On top of a vacuum gauge's plastic cover, a label has to hide two screw wells and leave two setting buttons within reach of a pen but not of a flat palm. From the centre of the top, which is flat to a radius of about 25 mm, the wells are 6.5 mm wide at x = ±20.1, y = -3.9 mm, the 3.5 mm buttons stand at x = 9.8 and 19, y = 4.7 mm in 4.1 mm holes, and the recess for the cable socket begins at y = -13.4 mm. The cover will be sunk 0.25 mm to the label's outline with 0.3 mm to spare all round, which puts the button tops 0.3 mm below the finished surface; the gauge is handled indoors at 5 to 60 °C, must meet IP40, and is built 5,000 times a year.

Hiding the wells sets the outline. Their far edges lie 23.8 mm from the centre, so the label is cut from a 49 mm circle and laps them by 0.7 mm there. That also keeps it on the flat part of the top. A straight front edge at y = -9.8 mm stays 3.6 mm clear of the socket recess, and a second straight edge lies at y = 20.3 mm. The corners have 1 mm radii.

Two 4.1 mm holes match those in the cover and leave 0.3 mm round each button. A pen tip goes in, while a flat palm rests on the label above the buttons.

The material is polyester film, 0.25 mm thick with its adhesive, so it lies flush in the sunk area and offers no raised edge to catch. Adhesive holds it, and no fastener shows. The unequal front and back edges, with both holes on one side, show which way it goes.

A steel-rule die cuts outline and holes from sheet, a cheap tool for a flat part.

CAD program (build123d, mm):

```python
"""Label."""

from build123d import *

CUP_D = 65
LABEL_D, LABEL_FRONT, LABEL_BACK, LABEL_T = 49, -9.8, 20.3, 0.25
BUTTONS, BUTTON_HOLE = [(9.8, 4.7), (19, 4.7)], 4.1


def label_outline(margin=0):
    with BuildSketch() as outline:
        Circle(LABEL_D / 2 + margin)
        with Locations((0, (LABEL_FRONT + LABEL_BACK) / 2)):
            Rectangle(CUP_D, LABEL_BACK - LABEL_FRONT + 2 * margin, mode=Mode.INTERSECT)
        fillet(outline.vertices().filter_by(lambda v: abs(v.Y) > 1), 1)
    return outline.sketch


with BuildPart() as label:
    with BuildSketch():
        add(label_outline())
        with Locations(*BUTTONS):
            Circle(BUTTON_HOLE / 2, mode=Mode.SUBTRACT)
    extrude(amount=LABEL_T)

result = label.part
```
